We need the code disc that tells a valve drive's controller whether its stepper motor has slipped, and where home is.

- Hub: a spigot 8.9 in diameter and 1.2 tall, with a flat 3.5 from the axis. The disc is bonded against its shoulder, and home must lie opposite the flat.
- Sensors: two light barriers with a 3 mm gap and slits 0.4 wide, at radius 14.1 and 4.1 to either side of the centreline. They are read in quadrature.
- A slip is 7.2° or a multiple of it and must show.
- Home must be recognisable within one turn, without upsetting the count.
- Room: radius 17 at most.
- Speed up to 115 rpm; no load; indoor air at up to 60 °C.
- Stray light must not confuse the sensors.
- Quantity: 800 a year.

Twenty-four slots read in quadrature give 96 states a turn, 3.75° apart on average, so a slip of 7.2° can't hide. The pitch also suits the sensors: they stand 33.8° apart, which is two and a quarter pitches of 15°.

The disc is laser cut from 0.5 mm stainless 304. That is opaque, stays flat and leaves 1.25 on each side in the 3 mm gap. Blackening cuts stray reflections.

The slots are 2 long and 1.7 wide. With a diameter of 32, a rim of 0.9 remains outside them and ties the teeth together. Home is one slot only 1.0 wide. It is narrower, not wider, so that both sensors still go dark together beside it and the count runs on. The D-shaped bore follows the hub's flat with 0.05 for adhesive and sets home opposite it.

The part in FreeCAD (millimetres):

```python
"""Encoder disc."""

import FreeCAD as App
import Part
from FreeCAD import Vector

DISC_D = 32
DISC_T = 0.5
SLOTS = 24
SLOT_R = 14.1
SLOT = (2, 1.7)  # radial length, width
HOME_SLOT_W = 1  # narrower than the rest, so that both barriers still go dark together beside it
HUB_SPIGOT = (9, 1.2)
HUB_FLAT = 3.5  # from the axis: it clocks the disc's home mark to the hub
GLUE_PLAY = 0.1

disc = Part.makeCylinder(DISC_D / 2, DISC_T)

# D-shaped bore
bore = Part.makeCylinder(HUB_SPIGOT[0] / 2, DISC_T)
bore = bore.cut(Part.makeBox(HUB_SPIGOT[0], HUB_SPIGOT[0], DISC_T,
                             Vector(-HUB_SPIGOT[0] / 2, HUB_FLAT + GLUE_PLAY / 2, 0)))

slot = Part.makeBox(SLOT[0], SLOT[1], DISC_T, Vector(SLOT_R - SLOT[0] / 2, -SLOT[1] / 2, 0))
slots = [slot.rotated(Vector(0, 0, 0), Vector(0, 0, 1), 270 + i * 360 / SLOTS) for i in range(1, SLOTS)]

# one narrow slot is the home mark
home_slot = Part.makeBox(HOME_SLOT_W, SLOT[0], DISC_T, Vector(-HOME_SLOT_W / 2, -SLOT_R - SLOT[0] / 2, 0))

result = disc.cut([bore, home_slot] + slots)
Part.show(result)
```
